Water with fertiliser leaves a tee and goes to the shut-off valve for the right half of a spray boom. Please design the link between them.

Datum is the tee's face. The valve's face is 48 mm away on the same axis, and both have G1/2 female threads, 12 mm deep. A stand-off clip for standard half-inch pipe, 21.3 mm outside and 14 mm wide, grips the link at 24 mm and supports the valve. Flow is 22 L/min in normal use, and pressure may reach 6 bar. A hand on the valve's lever also loads the joint. 300 a year, and spares should be easy to make.

The link is half-inch stainless pipe, 48 mm clear between the fittings plus 12 mm of thread at each end, 72 mm in all. The plain 21.3 mm surface in the middle is 45 mm long, so the 14 mm clip sits well away from the threads.

The lever's load decides the wall, not the water. I take heavy pipe with a 14.9 mm bore. Its wall is 3.2 mm, and about 1.9 mm remains under the thread root. Pressure of 6 bar stresses that by only 2 to 3 MPa. At 22 L/min the water runs at 2.1 m/s, which is acceptable over so short a length.

Each end is faced, chamfered and cut with a G1/2 thread on the lathe. A spare needs only a piece of stock pipe.

The model, in CadQuery:

```python
"""Right branch pipe."""

import cadquery as cq

G12 = (20.96, 1.814, 12)
SMALL_PIPE = (21.3, 14.9)
SMALL_REACH = 24
DROP_X = 40
BALL_VALVE_XS = (-172, 140)
BALL_VALVE_L = 56

RIGHT_BRANCH = (SMALL_PIPE, G12, abs(BALL_VALVE_XS[1] - DROP_X) - SMALL_REACH - BALL_VALVE_L / 2)
THREAD_RUN, THREAD_LEAD = 1.5, 1.5


def pipe_end(stock, thread, z, way):
    """Profile of a threaded end, from the plain pipe to the tip; the fitting's face lies at z."""
    tip = z + way * thread[2]
    return [
        (stock[0] / 2, z - way * THREAD_RUN),
        (thread[0] / 2, z),
        (thread[0] / 2, tip - way * THREAD_LEAD),
        (thread[0] / 2 - THREAD_LEAD, tip),
    ]


def threaded_pipe(stock, thread, clear):
    points = [
        (stock[1] / 2, -thread[2]),
        *reversed(pipe_end(stock, thread, 0, -1)),
        *pipe_end(stock, thread, clear, 1),
        (stock[1] / 2, clear + thread[2]),
    ]
    return cq.Workplane("XZ").polyline(points).close().revolve(360, (0, 0, 0), (0, 1, 0))


result = threaded_pipe(*RIGHT_BRANCH)
```
